Upper half of a split bearing housing on a turbine's shaft. Datum: shaft axis and bearing middle; x across, y up, z along the shaft.

It sits on the pedestal at y = 0, with M16 threads at x ±162, z ±58 and 10 mm dowels at x ±164, z 0. It clamps the upper bearing shell: 160 mm outside, free for seating from z 14 to 55 on both sides, and kept from turning by a 10 mm pin at z 35. Between the seats an oil ring 20 mm wide turns and must stay visible from above. The journal is 110 mm. Felt rings, 136 × 8 mm, seal it at z ±92.

A lid of 164 × 120 mm closes the top with M8 screws at z ±67, x ±45. A G1/2 breather is needed.

The journal presses down with 4 kN; allow the same upward. There is oil mist inside and damp outside. Thirty a year.

Grey iron suits a stiff, oil-tight cover, and a foam pattern in sand suits 30 a year.

The body is a half cylinder of 149 mm radius, 200 mm long, with 16 mm walls. Inside, two ribs are bored to 160 mm and hold the shell at z 14 to 55. The space between them is left to the oil ring. A hatch of 118 × 66 mm under the lid shows it turning. The lid's seat is at y 156.

The ends are bored to 112 mm, 1 mm clear of the journal all round, and grooved for the felt. After casting, the joint face is milled and the cap is bolted and dowelled to its pedestal; only then are shell seats, end bores and felt grooves machined, through both halves at once, so that they come out round and in line. The 160 mm seats lie behind the 112 mm ends, so their cutters are set in the boring bar through the hatch.

The joint flange is 22 mm thick. Bosses carry the bolt heads at y 40, on 36 mm spot faces. An upward 4 kN gives each M16 bolt only 1 kN. The breather has its own boss at 50° on the cap's shoulder, clear of the lid.

CAD program (CadQuery, mm):

```python
"""Guide cap."""

import math
import cadquery as cq

JOURNAL_D = 110
GUIDE = dict(half=100, wide=150, cap=149, bolt=58, seat=40, lid_half=82, top=156)
HOUSING_WALL = 16
CAP_DOWEL_SEAT = 44
SHELL_R = 80
SHELL_L = 130
SHELL_LIP = 10
STOP_PIN_Z = 35
OIL_SLOT = 22
FELT_R, FELT_W = 68, 8
LID_W = 120
HATCH = (118, 66, 10)  # under the lids
PITCH = {8: 1.25}
CLEAR = {16: 17.5}
G12 = 20.955  # ISO 228 pipe threads
PITCH |= {G12: 1.814}
CORE = {8: 6.8, G12: 19}


def upright(y, z=0):
    """Looking down on the cap: x along the shaft, y across it."""
    return cq.Workplane("ZX", origin=(0, y, z))


def cap_bolts(size, y):
    return upright(y).rarray(2 * size["bolt"], 2 * (size["wide"] + 12), 2, 2)


def cap_dowels(size, y):
    return upright(y).pushPoints([(0, -size["wide"] - 14), (0, size["wide"] + 14)])


def lid_screws(size):
    return upright(size["top"]).rarray(2 * size["lid_half"] - 30, LID_W - 30, 2, 2)


def breather_seat(size):
    c, s = math.cos(math.radians(50)), math.sin(math.radians(50))
    r = size["cap"] + 8
    origin = (r * c, r * s, size["half"] - HOUSING_WALL - 20)
    return cq.Workplane(cq.Plane(origin=origin, xDir=(0, 0, 1), normal=(c, s, 0)))


def drill(d, depth, at):
    return at.circle(d / 2).extrude(-depth)


def tap(body, d, depth, at):
    """Blind threads, with the core hole two pitches deeper."""
    return body.cut(drill(d, depth, at)).cut(drill(CORE[d], depth + 2 * PITCH[d], at))


def bearing_seats(size):
    """The room with its two bridges for the shells, the shaft bore and the felt grooves."""
    half = size["half"]
    bore = JOURNAL_D / 2 + 1
    room = size["cap"] - HOUSING_WALL
    room_end = half - HOUSING_WALL
    felt = half - HOUSING_WALL / 2
    bridge = (OIL_SLOT / 2 + 3, SHELL_L / 2 - SHELL_LIP)
    side = [
        (room, bridge[0]),
        (SHELL_R, bridge[0]),
        (SHELL_R, bridge[1]),
        (room, bridge[1]),
        (room, room_end),
        (bore, room_end),
        (bore, felt - FELT_W / 2),
        (FELT_R, felt - FELT_W / 2),
        (FELT_R, felt + FELT_W / 2),
        (bore, felt + FELT_W / 2),
        (bore, half + 10),
        (0, half + 10),
    ]
    profile = [(r, -z) for r, z in reversed(side)] + side
    return cq.Workplane("XZ").polyline(profile).close().revolve(360, (0, 0, 0), (0, 1, 0))


size = GUIDE

half, r = size["half"], size["cap"]
cap = (
    cq.Workplane("XZ")
    .moveTo(0, -half)
    .lineTo(r - 24, -half)
    .tangentArcPoint((r, -half + 24), relative=False)
    .lineTo(r, half - 20)
    .tangentArcPoint((r - 20, half), relative=False)
    .lineTo(0, half)
    .close()
    .revolve(180, (0, 0, 0), (0, 1, 0))
)

joint_flange = (
    upright(0)
    .rect(2 * half + 16, 2 * size["wide"] + 56)
    .extrude(22)
    .edges("|Y")
    .fillet(30)
)
bolt_bosses = cap_bolts(size, 0).circle(29).extrude(size["seat"]).faces(">Y").edges().fillet(10)
dowel_bosses = cap_dowels(size, CAP_DOWEL_SEAT).circle(13).extrude(-30)
lid_seat = (
    upright(size["top"])
    .rect(2 * size["lid_half"] - 6, LID_W - 6)
    .extrude(-70)
    .edges("|Y")
    .fillet(10)
)
breather_boss = breather_seat(size).circle(17).extrude(-20)
cap = (
    cap.union(joint_flange)
    .union(bolt_bosses)
    .union(dowel_bosses)
    .union(lid_seat)
    .union(breather_boss)
)

cap = cap.cut(bearing_seats(size))
hatch = (
    upright(size["top"])
    .rect(HATCH[0], HATCH[1])
    .extrude(SHELL_R + 22 - size["top"])
    .edges("|Y")
    .fillet(HATCH[2])
)
cap = cap.cut(hatch)
cap = cap.cut(drill(CLEAR[16], size["seat"], cap_bolts(size, size["seat"])))
cap = cap.cut(drill(10, CAP_DOWEL_SEAT, cap_dowels(size, CAP_DOWEL_SEAT)))
# stop pin in the cap, so that the lower halves roll out round the shaft
cap = cap.cut(upright(SHELL_R - 2, STOP_PIN_Z).circle(5).extrude(26))
cap = tap(cap, 8, 14, lid_screws(size))
cap = tap(cap, G12, 14, breather_seat(size))
cap = cap.cut(drill(11, HOUSING_WALL + 10, breather_seat(size)))

result = cap
```
